Needed: a cover that closes a gear reducer's input end and carries its shaft. 2,000 a year, 80 g at most. Heights z start at the outer face, which bolts to a robot arm; only the shaft stands proud.
- Arm: pilot 74 h7; eight M3 bolts pass through on a 64 mm circle, from 22.5°.
- Steel bearing ring, 70 h5, face at z 6.4; same circle: four M3 threads from 45°, two 2 mm dowels at 0° and 180° reaching z 2.3.
- Clamped gear rim, 51 × 69.96 mm, z 4 to 6.4; 53 × 1.5 O-ring.
- Shaft: ball bearing 8 × 19 × 6 at z 7 to 13, thrust both ways, true to the ring; lip seal 8 × 18 × 5 at z 0 to 5.
- A flexing tube, 34 mm bore, surrounds the shaft from z 6.2, where a thin flexing disc joins it to the gear rim; a 30 mm flange turns from z 19.

The 80 g limit settles the material: about 24 cm³ weighs 65 g in aluminium 6061-T6 and 190 g in steel. Everything is round about one axis, so it is turned from bar and then drilled.

The shaft must run true to the bearing ring. A skirt bored 69.98 mm grips the ring's outside, and it is finished in one chucking with the 19 mm bearing seat. The seat lies in a 31 mm hub that reaches z 16 inside the flexing tube, with 1.5 mm of air round it. A shoulder at z 7 and a retaining-ring groove at z 13 hold the bearing against thrust both ways.

The face groove for the O-ring is 2 mm wide and 1.15 mm deep. Seats 1.8 mm deep sink the four button heads, 1.65 mm high, below the mounting face and leave 2.2 mm of metal under them. Two blind pockets take the dowel ends.

The part in CadQuery (millimetres):

```python
"""Input cover."""

from math import radians, tan
import cadquery as cq

PILOT_PLAY = 0.02  # off the diameter of the 74 h7 pilot
SKIRT_GRIP = 0.02  # the input cover's skirt is bored N7 for an h5 ring
LEAD_IN = 0.4
EDGE = 0.2
DRILL_POINT, HOLE_CHAMFER = 140, 0.1
BOLT_HOLE_D, HOLE_MOUTH_D = 3.5, 3.8
DOWELS = 2
DOWEL_HOLE_D = 2.1
DOWEL_POCKET_DEPTH = 2.2
FLANGE_D, FLANGE_TOP = 74, 9
FLANGE_PCD, FLANGE_HOLES, FLANGE_START = 64, 8, 22.5
OUTER_D = 70
SCREWS, SCREW_START = 4, 45  # into the bearing ring
RIM_Z = 4
LAND_D, LAND_TOP, HUB_D, HUB_TOP, HUB_BORE = 48, 5, 31, 16, 16
BUTTON_SEAT_D = 6.5
BUTTON_SEAT_DEPTH = 1.8
BEARING_698, BEARING_698_Z = (8, 19, 6, 11.5, 15.6), 7
BEARING_698_TOP = BEARING_698_Z + BEARING_698[2]
BORE_GROOVE_D = 20
BORE_GROOVE_WIDTH = 1.1
SHAFT_SEAL = (BEARING_698[0], 18, 5)
RIM_ORING = (53, 1.5, 2, 1.15, 56.5)


def pilot_r(d):
    return (d - PILOT_PLAY) / 2


def revolved(corners):
    """Solid of a half section, given as (r, z) corners, turned about the Z axis."""
    return cq.Workplane("XZ").polyline(corners).close().revolve(360, (0, 0), (0, 1))


def oring_groove(oring, face_z):
    """Ring to cut a face groove that is sunk from face_z toward -z."""
    _, _, width, depth, outside = oring
    return (
        cq.Workplane("XY", origin=(0, 0, face_z))
        .circle(outside / 2)
        .circle(outside / 2 - width)
        .extrude(-depth)
    )


def blind_hole(d, depth):
    """A chamfered hole down from z = 0 to the drill's point."""
    point = d / 2 / tan(radians(DRILL_POINT / 2))
    return revolved([
        (0, 0), (d / 2 + HOLE_CHAMFER, 0), (d / 2, -HOLE_CHAMFER),
        (d / 2, -depth), (0, -depth - point),
    ])


seal, seat, groove = SHAFT_SEAL[1] / 2, BEARING_698[1] / 2, BORE_GROOVE_D / 2
skirt, groove_top = (OUTER_D - SKIRT_GRIP) / 2, BEARING_698_TOP + BORE_GROOVE_WIDTH
pilot, hub = pilot_r(FLANGE_D), HUB_D / 2
pocket = blind_hole(DOWEL_HOLE_D, DOWEL_POCKET_DEPTH).val()

cover = revolved([
    (seal, LEAD_IN), (seal + LEAD_IN, 0),
    (pilot - LEAD_IN, 0), (pilot, LEAD_IN),
    (pilot, FLANGE_TOP - EDGE), (pilot - EDGE, FLANGE_TOP),
    (skirt + LEAD_IN, FLANGE_TOP), (skirt, FLANGE_TOP - LEAD_IN),
    (skirt, RIM_Z), (LAND_D / 2, RIM_Z), (LAND_D / 2, LAND_TOP), (hub, LAND_TOP),
    (hub, HUB_TOP - LEAD_IN), (hub - LEAD_IN, HUB_TOP),
    (seat + LEAD_IN, HUB_TOP), (seat, HUB_TOP - LEAD_IN),
    (seat, groove_top), (groove, groove_top), (groove, BEARING_698_TOP), (seat, BEARING_698_TOP),
    (seat, BEARING_698_Z), (HUB_BORE / 2, BEARING_698_Z), (HUB_BORE / 2, SHAFT_SEAL[2]), (seal, SHAFT_SEAL[2]),
])
cover = cover.cut(oring_groove(RIM_ORING, RIM_Z))
cover = cover.cut(
    cq.Workplane("XY", origin=(0, 0, RIM_Z))
    .polarArray(FLANGE_PCD / 2, 0, 360, DOWELS)
    .eachpoint(lambda loc: pocket.moved(loc), True)
)
cover = (
    cover.faces("<Z").workplane(origin=(0, 0, 0))
    .polarArray(FLANGE_PCD / 2, FLANGE_START, 360, FLANGE_HOLES)
    .cskHole(BOLT_HOLE_D, HOLE_MOUTH_D, 90)
)
cover = (
    cover.faces("<Z").workplane(origin=(0, 0, 0))
    .polarArray(FLANGE_PCD / 2, SCREW_START, 360, SCREWS)
    .cboreHole(BOLT_HOLE_D, BUTTON_SEAT_D, BUTTON_SEAT_DEPTH)
)

result = cover
```
